- Structural body of a steering servo: sets all shaft centres, sheds about 2 W of motor heat.
- Datum: middle of the underside, x toward output, z up, mm. Bay 41x20.
- Motor Ø17x18 at (-10.5, 0), front face z 22, pilot Ø4; two M1.6 screws at radius 5.5, 52° and 232°.
- Output (10.8, 0): bearing bore Ø6, z 17.9–21.4. A lug, 1 wide at radius 7.2, reaches z 15.9, has R0.8 ends centred ±12° about +x, turns ±90°, hits with 340 N.
- Sensor: face z 12, pilot Ø5x1.5, shaft Ø2, M1.6 screws at y ±6.6.
- Knurled pins Ø1.55: (-13.88, 2.83) and (-7.41, -2.15), gears from z 23.5; (0.52, 0), Ø4.65 pinion from z 17.7.
- Bottom cover to z 4, recess 39.5x18.5 with R2.05 posts at the screws; top cover from z 16.6, recess 39.44x18.44; M2 screws at (±18.3, ±7.8).
- Board top z 3.5; lead grommet 5x2.9 at z 4.4, output end.
- 3,000 yearly.

Heat, pressed pins and accurate centres call for metal. I mill 6061-T6 from bar in two set-ups and anodise it. All gear shaft seats are cut in the second set-up, so the gear centres don't depend on re-clamping.

The Ø17.1 motor bore leaves 1.45 mm of side wall below z 16.5, and 0.4 mm at the flats of the motor housing above the deck. Four grooves, 0.35 deep, add about a fifth to the lower side area and still leave 1.1 mm there.

The motor housing rises to z 23.3, which gives a 1.3 mm front plate for the screws and short pins. Its ends are scalloped to 7.4 mm from the motor axis. Without the inner scallop, the Ø18.7 housing would hit the Ø4.65 pinion.

A Ø5.99 boss carries the bearing. Round it runs a track 1.6 wide and 1.8 deep that stops the lug at 95°. The lug bears on 1.0 x 1.6 mm: 340 / 1.6 = 210 MPa, below the alloy's yield of about 275 MPa.

Small pads, 0.2 high, keep the gears off the deck and housing.

The part in CadQuery (millimetres):

```python
"""Middle case."""

import math
import cadquery as cq


class Gear:
    def __init__(self, module, teeth, shift, tip):
        self.module, self.teeth, self.shift, self.tip = module, teeth, shift, tip


class Bearing:
    def __init__(self, bore, outside, width, balls):
        self.bore, self.outside, self.width, self.balls = bore, outside, width, balls


CASE_L = 41
CASE_W = 20
CORNER_R = 1.5
SEAM_Z, SHOULDER_Z, DECK_Z, HOUSING_Z = 4, 16.5, 17.5, 23.3
RIM_L, RIM_W, RIM_R = 39.4, 18.4, 1.3  # the deck's rim locates the top cover
RIM_LEAD_W, RIM_LEAD_H = 0.15, 0.25
SCREW_X, SCREW_Y = 18.3, 7.8
CORNERS = [(i * SCREW_X, j * SCREW_Y) for i, j in ((1, 1), (-1, 1), (-1, -1), (1, -1))]
CASE_THREAD, CASE_PITCH, CASE_CLEAR, CASE_THREAD_L = 2, 0.4, 2.2, 5.2
MOUTH_H = 0.3  # the deck's threads begin below a plain mouth
GROOVE_Z, GROOVE_PITCH, GROOVES, GROOVE_W, GROOVE_DEPTH = 7, 2.2, 4, 1.2, 0.35
EDGE_BREAK = 0.2
MOTOR_X = -10.5
HOUSING_D, HOUSING_W, HOUSING_BLEND = 18.7, 17.9, 0.25
SCALLOP_R, SCALLOP_AT = 12, 7.4  # opens the window on the motor can; the inner one clears gear 3's pinion
MOTOR_Z = 22
MOTOR_BORE, MOTOR_PILOT_D = 17.1, 4
MOTOR_SCREW_R, MOTOR_SCREW_ANGLE = 5.5, 52
SMALL_THREAD = 1.6
SMALL_PITCH = 0.35
SMALL_CLEAR = 1.8
SMALL_SINK = 3.3
BOARD_Z = 2.7
BOARD_T = 0.8
BOARD_TOP = BOARD_Z + BOARD_T
SPIGOT_Z = BOARD_TOP + 0.1  # room for the laminate's tolerance
POST_R, BAY_R = 2.1, 1.3
ROOM_X, ROOM_L, ROOM_W, ROOM_Z, ROOM_POST_R, ROOM_R = -1, 37.8, 17.2, 12, 2.6, 2.1
LEAD_Z, NOTCH_W, NOTCH_H = 4.4, 5, 2.6
PRESSURE_ANGLE = 20
MOTOR_PINION = Gear(0.3, 8, 0.5, 3.2)
WHEEL_1 = Gear(0.3, 21, -0.3, 6.7)
PINION = Gear(0.3, 10, 0.4, 3.78)  # on gears 1 and 2; both hardened pinions are topped to a land of 0.4 modules
WHEEL_2 = Gear(0.3, 43, 0.4, 13.7)
WHEEL_3 = Gear(0.3, 44, 0, 13.8)
LAST_PINION = Gear(0.4, 9, 0.45, 4.65)
OUTPUT_WHEEL = Gear(0.4, 42, -0.25, 17.4)
OUTPUT_X, GEAR_1_ANGLE = 10.8, 140
PIN_BORE = 1.5
PIN_SINK_D, PIN_SINK_ANGLE = 1.8, 118  # lead-in of the pins' seats
SHORT_PIN_Z, LONG_PIN_Z = MOTOR_Z, 15.4  # the short pins stop on the motor's front plate, the long one on its seat's floor
PAD_D, PAD_H = 2.4, 0.2  # thrust pads under the gears
LEAD_IN = 0.15
GEAR_Z = HOUSING_Z + PAD_H
GEAR_3_Z = DECK_Z + PAD_H
OUTPUT_Z = 17.9
LOWER_BEARING = Bearing(6, 13, 3.5, 8)
BOSS_D = LOWER_BEARING.bore - 0.01
BOSS_FOOT_D, SENSOR_HOLE_D = 7.2, 2.2
STOP_R = 7.2
STOP_ANGLE = 12
TRAVEL, OVERRUN = 90, 5  # the drive brakes from full speed in 3 degrees, short of the track's ends
TRACK_W, TRACK_DEPTH = 1.6, 1.8
POT_SCREW_Y = 6.6
POT_PILOT_D = 5
POT_SEAT_H = 1.8
POT_THREAD_L, POT_DRILL_L = 2.35, 2.9


def polar(r, angle, about=(0, 0)):
    return about[0] + r * math.cos(math.radians(angle)), about[1] + r * math.sin(math.radians(angle))


def direction(a, b):
    return math.degrees(math.atan2(b[1] - a[1], b[0] - a[0]))


def involute(angle):
    return math.tan(angle) - angle


def centre_distance(a, b):
    """Of two profile-shifted gears."""
    rack = working = math.radians(PRESSURE_ANGLE)
    goal = involute(rack) + 2 * math.tan(rack) * (a.shift + b.shift) / (a.teeth + b.teeth)
    for _ in range(5):
        working -= (involute(working) - goal) / math.tan(working) ** 2
    return a.module * (a.teeth + b.teeth) / 2 * math.cos(rack) / math.cos(working)


def between(a, to_a, b, to_b):
    """The point at these distances from a and b, to the right of the line from a to b."""
    span = math.dist(a, b)
    corner = math.degrees(math.acos((to_a**2 + span**2 - to_b**2) / (2 * to_a * span)))
    return polar(to_a, direction(a, b) - corner, a)


MOTOR_AT, OUTPUT_AT = (MOTOR_X, 0), (OUTPUT_X, 0)
GEAR_1_AT = polar(centre_distance(MOTOR_PINION, WHEEL_1), GEAR_1_ANGLE, MOTOR_AT)
GEAR_3_AT = polar(centre_distance(LAST_PINION, OUTPUT_WHEEL), 180, OUTPUT_AT)
GEAR_2_AT = between(GEAR_1_AT, centre_distance(PINION, WHEEL_2), GEAR_3_AT, centre_distance(PINION, WHEEL_3))
MOTOR_SCREWS = [polar(MOTOR_SCREW_R, MOTOR_SCREW_ANGLE + turn, MOTOR_AT) for turn in (0, 180)]
POT_SCREWS = [(OUTPUT_X, side * POT_SCREW_Y) for side in (1, -1)]
BOSS_Z = OUTPUT_Z + LOWER_BEARING.width
TRACK_ANGLE = TRAVEL + OVERRUN + STOP_ANGLE


def level(z):
    return cq.Workplane("XY", origin=(0, 0, z))


def cylinders(points, d, z, height):
    return level(z).pushPoints(points).circle(d / 2).extrude(height)


def case_outline(inset=0):
    return cq.Sketch().rect(CASE_L - 2 * inset, CASE_W - 2 * inset).vertices().fillet(CORNER_R - inset)


def rim_outline():
    return cq.Sketch().rect(RIM_L, RIM_W).vertices().fillet(RIM_R)


def bay(length, width, post_r, corner_r, z, height):
    """A block that leaves a round post at each corner screw."""
    x, y, screw, reach = length / 2, width / 2, CORNERS[0], post_r + corner_r
    at_end = (x - corner_r, SCREW_Y - math.sqrt(reach**2 - (x - corner_r - SCREW_X) ** 2))
    at_side = (SCREW_X - math.sqrt(reach**2 - (y - corner_r - SCREW_Y) ** 2), y - corner_r)
    onto, off = (polar(post_r, direction(screw, centre), screw) for centre in (at_end, at_side))
    return (
        level(z)
        .moveTo(0, 0)
        .lineTo(x, 0)
        .lineTo(x, at_end[1])
        .threePointArc(polar(corner_r, 45, at_end), onto)
        .threePointArc(polar(post_r, 225, screw), off)
        .threePointArc(polar(corner_r, 45, at_side), (at_side[0], y))
        .lineTo(0, y)
        .close()
        .extrude(height)
        .mirror("YZ", union=True)
        .mirror("XZ", union=True)
    )


def electronics_room():
    half = cq.Workplane("XY", origin=(ROOM_X, 0, 0)).box(ROOM_L, ROOM_W, ROOM_Z, centered=(False, True, False))
    return bay(ROOM_L, ROOM_W, ROOM_POST_R, ROOM_R, 0, ROOM_Z).intersect(half).edges("|Z and <X").fillet(ROOM_R)


def stop_track(angle):
    """The stop track, with round ends centred at plus and minus this angle."""
    inner, outer = STOP_R - TRACK_W / 2, STOP_R + TRACK_W / 2
    return (
        cq.Workplane("XY", origin=(*OUTPUT_AT, DECK_Z))
        .moveTo(*polar(outer, -angle))
        .threePointArc((outer, 0), polar(outer, angle))
        .threePointArc(polar(TRACK_W / 2, angle + 90, polar(STOP_R, angle)), polar(inner, angle))
        .threePointArc((inner, 0), polar(inner, -angle))
        .threePointArc(polar(TRACK_W / 2, -angle - 90, polar(STOP_R, -angle)), polar(outer, -angle))
        .close()
        .extrude(-TRACK_DEPTH)
    )


def motor_housing():
    """Its round sides are blended into the deck."""
    foot_r, height = HOUSING_D / 2 + HOUSING_BLEND, HOUSING_Z - DECK_Z
    base = cq.Workplane("XY", origin=(*MOTOR_AT, DECK_Z))
    scallop_x = SCALLOP_AT + SCALLOP_R
    return (
        cq.Workplane("XZ", origin=(*MOTOR_AT, DECK_Z))
        .moveTo(0, 0)
        .lineTo(foot_r, 0)
        .threePointArc(polar(HOUSING_BLEND, 225, (foot_r, HOUSING_BLEND)), (HOUSING_D / 2, HOUSING_BLEND))
        .lineTo(HOUSING_D / 2, height)
        .lineTo(0, height)
        .close()
        .revolve(360, (0, 0, 0), (0, 1, 0))
        .intersect(base.box(HOUSING_D + 1, HOUSING_W, height, centered=(True, True, False)))
        .cut(base.pushPoints([(scallop_x, 0), (-scallop_x, 0)]).circle(SCALLOP_R).extrude(height))
        .faces(">Z")
        .chamfer(LEAD_IN)
    )


case = level(SEAM_Z).placeSketch(case_outline()).extrude(SHOULDER_Z - SEAM_Z)

# Cooling grooves
groove = (
    level(GROOVE_Z)
    .placeSketch(case_outline())
    .extrude(GROOVE_W / 2, both=True)
    .cut(level(GROOVE_Z).placeSketch(case_outline(GROOVE_DEPTH)).extrude(GROOVE_W, both=True))
)
for k in range(GROOVES):
    case = case.cut(groove.translate((0, 0, k * GROOVE_PITCH)))

# Deck and motor housing
lead_z = DECK_Z - RIM_LEAD_H
lead_angle = math.degrees(math.atan2(RIM_LEAD_W, RIM_LEAD_H))
case = (
    case.union(level(SHOULDER_Z).placeSketch(rim_outline()).extrude(lead_z - SHOULDER_Z))
    .union(level(lead_z).placeSketch(rim_outline()).extrude(RIM_LEAD_H, taper=lead_angle))
    .union(motor_housing())
    .union(cylinders([GEAR_1_AT, GEAR_2_AT], PAD_D, HOUSING_Z, PAD_H))
    .union(cylinders([GEAR_3_AT], PAD_D, DECK_Z, PAD_H))
)

# Lower bearing's boss and stop track
case = (
    case.union(cylinders([OUTPUT_AT], BOSS_FOOT_D, DECK_Z, OUTPUT_Z - DECK_Z))
    .union(cylinders([OUTPUT_AT], BOSS_D, DECK_Z, BOSS_Z - DECK_Z).faces(">Z").chamfer(EDGE_BREAK))
    .cut(stop_track(TRACK_ANGLE))
)

# Spigot that shuts the board in, electronics room, motor bore and lead notch
case = (
    case.union(bay(RIM_L, RIM_W, POST_R, BAY_R, SPIGOT_Z, SEAM_Z - SPIGOT_Z))
    .cut(electronics_room())
    .cut(cylinders([MOTOR_AT], MOTOR_BORE, 0, MOTOR_Z))
    .copyWorkplane(level(HOUSING_Z))
    .pushPoints([MOTOR_AT])
    .hole(MOTOR_PILOT_D)
    .cut(cq.Workplane("XY", origin=(CASE_L / 2, 0, LEAD_Z)).box(5, NOTCH_W, NOTCH_H))
)

# Sensor seat
case = (
    case.copyWorkplane(level(BOSS_Z))
    .pushPoints([OUTPUT_AT])
    .hole(SENSOR_HOLE_D)
    .cut(cylinders([OUTPUT_AT], POT_PILOT_D, ROOM_Z, POT_SEAT_H))
    .cut(cylinders(POT_SCREWS, SMALL_THREAD - SMALL_PITCH, ROOM_Z, POT_DRILL_L))
    .cut(cylinders(POT_SCREWS, SMALL_THREAD, ROOM_Z, POT_THREAD_L))
)

# Pin seats and screw holes
for at, top, floor in ((GEAR_1_AT, GEAR_Z, SHORT_PIN_Z), (GEAR_2_AT, GEAR_Z, SHORT_PIN_Z), (GEAR_3_AT, GEAR_3_Z, LONG_PIN_Z)):
    case = case.copyWorkplane(level(top)).pushPoints([at]).cskHole(PIN_BORE, PIN_SINK_D, PIN_SINK_ANGLE, top - floor)
case = (
    case.copyWorkplane(level(HOUSING_Z))
    .pushPoints(MOTOR_SCREWS)
    .cskHole(SMALL_CLEAR, SMALL_SINK, 90, HOUSING_Z - MOTOR_Z)
    .copyWorkplane(level(DECK_Z))
    .pushPoints(CORNERS)
    .hole(CASE_THREAD - CASE_PITCH)
    .cut(cylinders(CORNERS, CASE_THREAD, SEAM_Z, CASE_THREAD_L))
    .cut(cylinders(CORNERS, CASE_THREAD, DECK_Z - CASE_THREAD_L, CASE_THREAD_L))
    .cut(cylinders(CORNERS, CASE_CLEAR, DECK_Z - MOUTH_H, MOUTH_H))
)

result = case
```
